- Holds the baffle in the mouth of a water cannon's nozzle, on the axis of an 80 mm bore.
- Datum: along the nozzle's axis, in the direction of flow.
- Rear support: a vaned ring from 109 to 124 with a centre hole of 12. It can take thrust forward. An M12 nut, 10.8 high, fits behind it.
- Baffle: M12 thread right through, from 301 to 319. Its back face must stand at 301, since that sets the nozzle's gap.
- Load: at 7 bar the water pushes the baffle forward with 0.7 × 5,027 mm² = 3.5 kN.
- 40 L/s flow past, so the part should block little of the bore and stay stiff.
- Always wet, sometimes dirty water. 60 a year.

The stem is a tie rod in fast water. Its length between two faces sets the nozzle's gap, so I turn it with a shoulder at each end: one at 124 against the vaned ring, one at 301 against the baffle. The gap then doesn't depend on how far a thread is screwed in.

Between them the stem is 18 across. It blocks 18² / 80² = 5 per cent of the bore, and is much stiffer than a plain M12 rod.

The rear end passes the ring at 11.9 and carries an M12 thread from 95 to 112, so the nut behind the ring takes the pull. The front thread runs from 304 to 319. Before it lies an undercut of 9.5, so that the baffle seats squarely on its shoulder. This is the weakest place: 3.5 kN over 71 mm² give 50 MPa, which 304 bears with a good reserve. Passivated stainless needs no coating that the water could wear off.

The model, in CadQuery:

```python
"""Nozzle stem."""

import cadquery as cq

BAFFLE_FROM = 301
BAFFLE_TO = 319
VANE_TO = 124

CHAMFER = 1

# (diameter, height) corners
profile = [
    (0, 95),
    (12 - 2 * CHAMFER, 95),
    (12, 95 + CHAMFER),
    (12, 112),
    (11.9, 112),
    (11.9, VANE_TO),
    (18, VANE_TO),
    (18, BAFFLE_FROM),
    (9.5, BAFFLE_FROM),
    (9.5, BAFFLE_FROM + 3),
    (12, BAFFLE_FROM + 3),
    (12, BAFFLE_TO - CHAMFER),
    (12 - 2 * CHAMFER, BAFFLE_TO),
    (0, BAFFLE_TO),
]

stem = (
    cq.Workplane("XZ")
    .polyline([(diameter / 2, height) for diameter, height in profile])
    .close()
    .revolve(360, (0, 0), (0, 1))
)

result = stem
```
